A knit glove carries thin leads from the back of the hand to the fingertips. This part guides one lead at the base of a digit. Fifty are needed a year.

- The lead is 2.2 mm in diameter, with a smooth, flexible sheath. It must slide lengthways as the finger bends.
- It leaves either end at up to 25° to the guide's axis. The lead's own axis must not bend tighter than 6.6 mm radius.
- The lead goes in and out by hand, without tools, each time the glove is washed. It must not fall out in use.
- Pull on the lead is about 0.1 N, outward from the cloth and toward one side.
- The part stays on the cloth, which curves across at about 22 mm radius and is soft.
- Bare hands and sleeves brush over it.

The lead must slide, yet stay in until someone takes it out, so I want a bore with a sprung side mouth. PA12 bends without cracking, and powder printing needs no mould for fifty pieces. The bore stands upright in the printer, so the jaw flexes along the layers.

The bore is 2.6 mm at its waist, 0.4 mm over the lead. It opens to both ends on a 6 mm radius, which bends the lead's axis at 6 + 1.1 = 7.1 mm and lets it leave at up to about 28° before it meets the knob's edge. The mouth narrows to 1.8 mm, so the 2.2 mm lead springs it by 0.4 mm, and it flares 15° a side to guide the lead in. It faces sideways, so an outward pull bears on the jaw; the clip is turned to put the mouth away from the side pull.

The body is a round knob, 7 mm across and 5.5 mm high, with a 1.5 mm top radius against snagging. Its underside is hollowed to 22 mm radius for bonding.

The part in CadQuery (millimetres):

```python
"""Cable clip. A round knob: the cable is pressed in from the side, past two short lips, and slides in a bore that is bell-mouthed at both ends.
Each clip is set with its bore between the two ways that the taut cable runs, and its mouth away from the pull."""

import math
import cadquery as cq

CABLE_D = 2.2
CLIP_D, CLIP_H, CLIP_EDGE, CLIP_BORE_Z = 7, 5.5, 1.5, 2.8
CLIP_PLAY, CLIP_BELL_R, CLIP_MOUTH, CLIP_FLARE = 0.4, 6, 1.8, 15  # the bore opens to both ends on this radius, the mouth by this angle a side
SEAT_R = 22  # hollow under what is bonded to the cloth
POD_L = 19
FIT = 0.1


def hollow_seat(body):
    """Hollows the underside to the cloth's curve."""
    cloth = cq.Workplane("XZ", origin=(0, 0, -SEAT_R)).circle(SEAT_R).extrude(POD_L, both=True)
    return body.cut(cloth)


waist, reach = (CABLE_D + CLIP_PLAY) / 2, CLIP_D / 2 + FIT
bell = waist + CLIP_BELL_R - math.sqrt(CLIP_BELL_R**2 - reach**2)
lip = math.sqrt(waist**2 - (CLIP_MOUTH / 2) ** 2)
mouth = [(x, CLIP_MOUTH / 2 + (x - lip) * math.tan(math.radians(CLIP_FLARE))) for x in (0, reach)]

bore = (
    cq.Workplane("XY", origin=(0, 0, CLIP_BORE_Z))
    .moveTo(0, -reach)
    .lineTo(bell, -reach)
    .threePointArc((waist, 0), (bell, reach))
    .lineTo(0, reach)
    .close()
    .revolve(360, (0, 0, 0), (0, 1, 0))
)
slot = (
    cq.Workplane("XZ", origin=(0, 0, CLIP_BORE_Z))
    .polyline([(x, -z) for x, z in mouth] + mouth[::-1])
    .close()
    .extrude(CLIP_D, both=True)
)
clip = (
    cq.Workplane("XY")
    .workplane(offset=-1)
    .circle(CLIP_D / 2)
    .extrude(CLIP_H + 1)
    .faces(">Z")
    .edges()
    .fillet(CLIP_EDGE)
    .cut(bore)
    .cut(slot)
)

result = hollow_seat(clip)
```
